A carbon tube, 25 mm outside and 23 mm inside, forms a drone's arm. It may not be drilled. This part gives its inner end an accurate, removable fit. Datum: the part's inner end on the arm's axis, x outward, z up.

- It slides into a 25.5 mm seat and stops against a wall with a 20 mm opening. The tube begins at x = 31.5.
- At x = 17 an M3 screw comes from above, its tip at z = 7.5. It must pull the part upwards with 1.7 kN, and be undone often.
- At x = 4.5 a fixed 3 mm pin stands up from the seat's floor to z = −10. It sets the arm's level, to be repeated within 0.5 degrees.
- The motor pushes up with 44 N, 272 mm beyond the tube's start.
- Three 4 mm motor leads pass through, safe from the screw.
- Outdoor use; 900 a year.

A round part with a close sliding fit is best turned; the keyway and screw seat are milled afterwards. I choose aluminium 6061-T6.

The journal is 25.4 mm in diameter and 31.5 mm long. A 22.8 mm spigot, 36 mm long, goes into the tube with 0.1 mm all round for epoxy. With the 20 mm bore its wall is 1.4 mm, and the stress at its root is 44 N × 272 mm / 475 mm³ = 25 MPa.

A thread in the 2.7 mm journal wall would be short and soft for a screw that is often undone. The wall therefore has a 4.25 mm hole for a steel clinch nut with a closed cap, which also keeps the screw off the leads. The nut goes in through a 7 mm hole opposite.

The keyway is 3.06 mm wide, so the level repeats within 0.14 degrees either way. Its mouth flares to find the pin.

A bare sleeve misses the outdoor use: wet carbon corrodes the aluminium that it touches, and the bond loosens. I therefore have the sleeve anodised, about 0.01 mm thick, before the nut is pressed in and the tube bonded. The drawn sizes hold after anodising, so the journal and the keyway keep their play. The epoxy also covers the shoulder, to keep the tube's cut end off the metal.

The part in CadQuery (millimetres):

```python
"""Root sleeve, anodised; the sizes hold after anodising. Along x from its inner end; the clinch nut is at the top, the keyway at the bottom."""

import cadquery as cq

WHEELBASE = 770
MOTOR_R = WHEELBASE / 2
CLINCH_HOLE_D = 4.25
ROOT_R = 98.5
TUBE_D = 25
TUBE_WALL = 1
TUBE_L = 300
ROOT_L = 38
ROOT_SEAT_D = 25.5
ROOT_SEAT_L = 36
WIRE_WAY_D = 20
DOWEL_D = 3
JOURNAL_D = ROOT_SEAT_D - 0.1  # drawn as the arm slides in; tightening closes the play at the top
SPIGOT_D, SPIGOT_L = TUBE_D - 2 * TUBE_WALL - 0.2, 36  # leaves 0.1 all round for the epoxy
SPIGOT_ROOT_R, SLEEVE_CHAMFER = 0.4, 0.4
KEYWAY_W, KEYWAY_L, KEYWAY_FLARE = DOWEL_D + 0.06, 7, 1  # the arm repeats its level within 0.15 degrees
PUNCH_HOLE_D, CLINCH_SEAT_Z = 7, WIRE_WAY_D / 2 + 0.1  # the clinch nut and its punch go in from below, onto a spot face
TIP_CLAMP_PITCH = 45
TIP_CLAMP_T = 7
MOUNT_END = (TIP_CLAMP_PITCH + TIP_CLAMP_T) / 2
TUBE_PAST_CLAMP = 2
ROOT_STOP = ROOT_R + ROOT_L / 2 - ROOT_SEAT_L
TUBE_START = MOTOR_R + MOUNT_END + TUBE_PAST_CLAMP - TUBE_L
JOURNAL_L = TUBE_START - ROOT_STOP
SLEEVE_HOLE = ROOT_R - ROOT_STOP


def keyway():
    """Open to the sleeve's end, where it flares."""
    flare = KEYWAY_FLARE + KEYWAY_W / 2
    return (
        cq.Workplane("XY")
        .slot2D(2 * KEYWAY_L, KEYWAY_W)
        .extrude(-JOURNAL_D)
        .union(cq.Workplane("XY").polyline([(flare, 0), (0, flare), (0, -flare)]).close().extrude(-JOURNAL_D))
    )


sleeve = (
    cq.Workplane("YZ")
    .circle(JOURNAL_D / 2)
    .extrude(JOURNAL_L)
    .union(cq.Workplane("YZ").workplane(offset=JOURNAL_L).circle(SPIGOT_D / 2).extrude(SPIGOT_L))
    .cut(cq.Workplane("YZ").circle(WIRE_WAY_D / 2).extrude(JOURNAL_L + SPIGOT_L))
)
sleeve = sleeve.faces("|X").faces("<X[1]").edges(cq.selectors.RadiusNthSelector(0)).fillet(SPIGOT_ROOT_R)
sleeve = sleeve.faces("<X or >X").edges().chamfer(SLEEVE_CHAMFER)
sleeve = sleeve.cut(keyway())

clinch_seat = cq.Workplane("XY", origin=(SLEEVE_HOLE, 0, CLINCH_SEAT_Z))
sleeve = sleeve.cut(clinch_seat.circle(PUNCH_HOLE_D / 2).extrude(-JOURNAL_D))
sleeve = sleeve.cut(clinch_seat.circle(CLINCH_HOLE_D / 2).extrude(JOURNAL_D, both=True))

result = sleeve
```
